- Holds an 18 g camera that looks straight up at ceiling markers, inside a head that leans back 15 degrees.
- Datum: the camera's axis where it meets its level seat.
- Camera: flange 42 x 18 mm, with two M3 clearance holes at x ±17, 2 mm ahead of the axis, screwed from above.
- Support: two M4 threaded posts at x ±12. Their rear ends lie in a plane that leans back 15 degrees. The thread centres are 42 mm below the seat and 2 mm behind the axis.
- The camera must stay level and not shake while the vehicle drives.
- 3,000 a year.

The camera needs a level seat and the posts offer a leaning plane, so the whole job is one angle. A strip of sheet with a single bend of 105 degrees gives it: the seat lies level, and the leg runs down and forward along the posts' ends.

I take 3 mm DC01 steel. It gives the M3 threads six turns without nuts, and it is far stiffer than 18 g of camera asks. The strip is 44 mm wide, 1 mm more than the camera's flange at each side.

The bend lies about 12 mm behind the camera's axis, where the seat's underside meets the plane of the posts' ends. The leg has two 4.5 mm holes, so its screws go in from behind.

Laser cutting and one bend suit 3,000 a year. The piece is tumbled and zinc-plated against rust.

The model, in FreeCAD:

```python
"""Ceiling camera bracket."""

import math
import FreeCAD as App
import Part
from FreeCAD import Vector

CLEAR = {3: 3.4, 4: 4.5, 5: 5.5, 6: 6.6}  # clearance holes, ISO 273 medium


def sin(degrees):
    return math.sin(math.radians(degrees))


def cos(degrees):
    return math.cos(math.radians(degrees))


def tan(degrees):
    return math.tan(math.radians(degrees))


LEAN = 15
PUCK = dict(n=-37, z=1283, length=66, width=38)
HOOP = dict(t=10, deep=20, n=-28, v=1267, r=62, grip=90)  # aluminium bar in the head that carries the posts; v runs up along the lean, n forward and square to it

HOOP_BACK = HOOP["n"] - HOOP["deep"] / 2
UP = Vector(0, cos(LEAN), sin(LEAN))
REAR = Vector(0, sin(LEAN), -cos(LEAN))
PUCK_TOP = Vector(0, (PUCK["z"] - PUCK["n"] * sin(LEAN)) / cos(LEAN), PUCK["n"])  # level

MOUNT_T = 3
SKY = dict(drop=32, screws=12, width=44, holes=17)  # ceiling camera: its seat lies so far (drop) under the top of its housing, the puck
SKY_SPACER = 20
SKY_SEAT = PUCK_TOP - UP * SKY["drop"]


def sky_bracket_sheet():
    """Its upper face is the camera's seat; the leg hangs down behind the posts.

    The origin lies on the seat's underside, 3 mm below the brief's datum; y points to the rear and z up.
    """
    t, angle = MOUNT_T, 90 + LEAN
    under = SKY_SEAT - UP * t
    setback = t * tan(angle / 2)
    corner = (under.z - (HOOP_BACK - SKY_SPACER)) / cos(LEAN)
    start = corner - setback
    y = (under + REAR * corner).y - HOOP["v"] - setback  # screws, along the leg from the end of the bend
    side = -SKY["width"] / 2

    def bend(degrees):
        """The frame on the bend's axis, turned down by so many degrees."""
        return App.Placement(Vector(0, start, -t), App.Rotation(Vector(1, 0, 0), -degrees))

    half, leg = bend(angle / 2), bend(angle)

    # side profile: seat, bend with an inner radius of one thickness, leg
    tail_under = Vector(side, -10, 0)
    tail_top = Vector(side, -10, t)
    seat_under = Vector(side, start, 0)
    seat_top = Vector(side, start, t)
    leg_inner = leg.multVec(Vector(side, 0, t))
    leg_outer = leg.multVec(Vector(side, 0, 2 * t))
    end_inner = leg.multVec(Vector(side, y + 7, t))
    end_outer = leg.multVec(Vector(side, y + 7, 2 * t))
    profile = Part.Wire([
        Part.LineSegment(tail_under, seat_under).toShape(),
        Part.Arc(seat_under, half.multVec(Vector(side, 0, t)), leg_inner).toShape(),
        Part.LineSegment(leg_inner, end_inner).toShape(),
        Part.LineSegment(end_inner, end_outer).toShape(),
        Part.LineSegment(end_outer, leg_outer).toShape(),
        Part.Arc(leg_outer, half.multVec(Vector(side, 0, 2 * t)), seat_top).toShape(),
        Part.LineSegment(seat_top, tail_top).toShape(),
        Part.LineSegment(tail_top, tail_under).toShape(),
    ])
    blank = Part.Face(profile).extrude(Vector(SKY["width"], 0, 0))

    # the four outer corners are the only edges as long as the sheet is thick
    corners = [e for e in blank.Edges if abs(e.Length - t) < 1e-4]
    blank = blank.makeFillet(3, corners)

    holes = []
    down = leg.Rotation.multVec(Vector(0, 0, 1))
    for s in (1, -1):
        holes.append(Part.makeCylinder(3 / 2, 3 * t, Vector(s * SKY["holes"], -2, -t)))
        holes.append(Part.makeCylinder(CLEAR[4] / 2, 3 * t, leg.multVec(Vector(s * SKY["screws"], y, 0)), down))
    return blank.cut(holes)


result = sky_bracket_sheet()
Part.show(result)
```
